A long shaft carries torque from a motor behind a robot's elbow to a gear in its wrist. The wrist is exchanged as a unit: it slides off forward and leaves the shaft behind, so its oil seal passes over the shaft's front end every time.

Distances are from the end of the motor's shaft:
- 0 to 17 mm: coupling with an internal involute spline, 10.5 mm, module 0.5, 19 teeth, pressure angle 20°.
- 21 to 764 mm: a rotating tube, bore 14 mm. A slit guide ring 20 mm long can run in it.
- 765 to 791 mm: guide bore, 12.7 mm.
- 791 to 796 mm: lip seal for a 12 mm shaft.
- 913 to 940 mm: gear spindle with the same internal spline, closed at its end.

Peak torque 9.4 N m at up to 4,350 rpm. Twist should cost no more than 2 minutes of arc at the tool, after a reduction of 81, at 4 N m. 400 a year.

The seal and the tube's bore limit the shaft to a 12 mm bar, so whirl is the main problem. Held at its ends only, 932 mm of 12 mm steel whirls near 1,700 rpm. A neck of 11.2 mm from 435 to 455 mm holds the guide ring, and the longer span left whirls near 6,100 rpm.

The material is 42CrMo4 bar, sawn, with both splines hobbed. The hob runs out in reliefs about 8 mm thick. These are the weakest sections, with 16 × 9,400 / (π × 8³) ≈ 94 MPa at peak torque. At 4 N m the shaft twists 1.3°, or 1 minute of arc at the tool.

The splines are 10.5 mm over their tips, so they pass under the 12 mm seal lip without cutting it. The lip then climbs a cone 3 mm long onto a track ground to 11.9 mm, and hardened where the seal runs. The track reaches from the front cone back to 786 mm, past the place where the seal works, so the lip never slides on rough steel.

The part in FreeCAD (millimetres):

```python
"""A6 shaft. z points to the wrist, and the end of the motor's shaft is at z = -245."""

import math
import FreeCAD as App
import Part
from FreeCAD import Vector

Z = Vector(0, 0, 1)

FOREARM_L = 820
SHAFT_SEAL = (12, 19, 5)
SPLINE_D, MODULE, TEETH, RELIEF, BAR = 10.5, 0.5, 19, 7, 12
END_CONE = (0.4, 1)
LIP_CONE = (1, 3)
TRACK_D = 11.9
TRACK_SPARE = 5
CROSS_X = {"A5": -255, "A6": -170}  # belts 680-5M and 510-5M, which have 10 of slack until their idlers go in
REAR, FRONT = -244.6, FOREARM_L + CROSS_X["A6"] + 37
SHOULDER = 19.5  # from each end to the shoulder behind its relief
GUIDE_X, GUIDE_L, GUIDE_NECK = 190, 20, 0.8  # a slit ring in a neck steadies each inner shaft in the tube round it, so that none whirls below 6000 rpm
SPINDLE_NOSE = (SHAFT_SEAL[1], 14, 14 + SHAFT_SEAL[2])  # holds the seal on the shaft that passes through
TRACK_START = FOREARM_L + CROSS_X["A5"] - SPINDLE_NOSE[2] - TRACK_SPARE  # ground from here to the front end


def polar(r, angle):
    return r * math.cos(math.radians(angle)), r * math.sin(math.radians(angle))


def flank_angle(module, teeth, r):
    """Half the angle that an involute tooth of 20 degrees spans at radius r."""
    involute = lambda a: math.tan(a) - a
    pitch_r, pressure = module * teeth / 2, math.radians(20)
    return math.degrees(math.pi * module / 2 / (2 * pitch_r) + involute(pressure) - involute(math.acos(min(1, pitch_r * math.cos(pressure) / r))))


def spline_gaps(start, end):
    """The gaps between the teeth, from start to end."""
    radii = (SPLINE_D / 2 - 2.25 * MODULE, (SPLINE_D / 2 - MODULE) * math.cos(math.radians(20)), SPLINE_D / 2 - MODULE, SPLINE_D / 2 + 0.05)  # root, base, pitch and tip
    left, right = ([Vector(*polar(r, 180 / TEETH + way * (180 / TEETH - flank_angle(MODULE, TEETH, r))), start) for r in radii] for way in (-1, 1))
    mouth = [left[3], right[3] * 2 - right[2], right[3]]
    floor = [right[1], right[0], left[0], left[1]]
    outline = Part.Wire([
        Part.Arc(left[1], left[2], left[3]).toShape(),
        *Part.makePolygon(mouth).Edges,
        Part.Arc(right[3], right[2], right[1]).toShape(),
        *Part.makePolygon(floor).Edges,
    ])
    gap = Part.Face(outline).extrude(Z * (end - start))
    return [gap.rotated(Vector(0, 0, 0), Z, i * 360 / TEETH) for i in range(TEETH)]


tip_r, bar_r, track_r = SPLINE_D / 2, BAR / 2, TRACK_D / 2
relief_r = round(SPLINE_D - 4.5 * MODULE - 0.2, 1) / 2
neck_r = (BAR - GUIDE_NECK) / 2
rear_teeth_end = REAR + SHOULDER - RELIEF
front_teeth_start = FRONT - SHOULDER + RELIEF
track_end = FRONT - SHOULDER - LIP_CONE[1] * (track_r - tip_r) / (bar_r - tip_r)  # where the track meets the cone

section = [
    (0, REAR),
    (tip_r - END_CONE[0], REAR),
    (tip_r, REAR + END_CONE[1]),
    (tip_r, rear_teeth_end),
    (relief_r, rear_teeth_end),
    (relief_r, REAR + SHOULDER),
    (tip_r, REAR + SHOULDER),
    (bar_r, REAR + SHOULDER + LIP_CONE[1]),
    (bar_r, GUIDE_X),
    (neck_r, GUIDE_X),
    (neck_r, GUIDE_X + GUIDE_L),
    (bar_r, GUIDE_X + GUIDE_L),
    (bar_r, TRACK_START),
    (track_r, TRACK_START),
    (track_r, track_end),
    (tip_r, FRONT - SHOULDER),
    (relief_r, FRONT - SHOULDER),
    (relief_r, front_teeth_start),
    (tip_r, front_teeth_start),
    (tip_r, FRONT - END_CONE[1]),
    (tip_r - END_CONE[0], FRONT),
    (0, FRONT),
]

# The section lies on the -x side, where a gap between teeth takes away the seam
points = [Vector(-r, 0, z) for r, z in section]
shaft = Part.Face(Part.makePolygon(points + points[:1])).revolve(Vector(0, 0, 0), Z, 360)

# The gaps run out past the end and into the relief
shaft = shaft.cut(spline_gaps(REAR - 1, rear_teeth_end + 1))
shaft = shaft.cut(spline_gaps(front_teeth_start - 1, FRONT + 1))

result = shaft
Part.show(result)
```
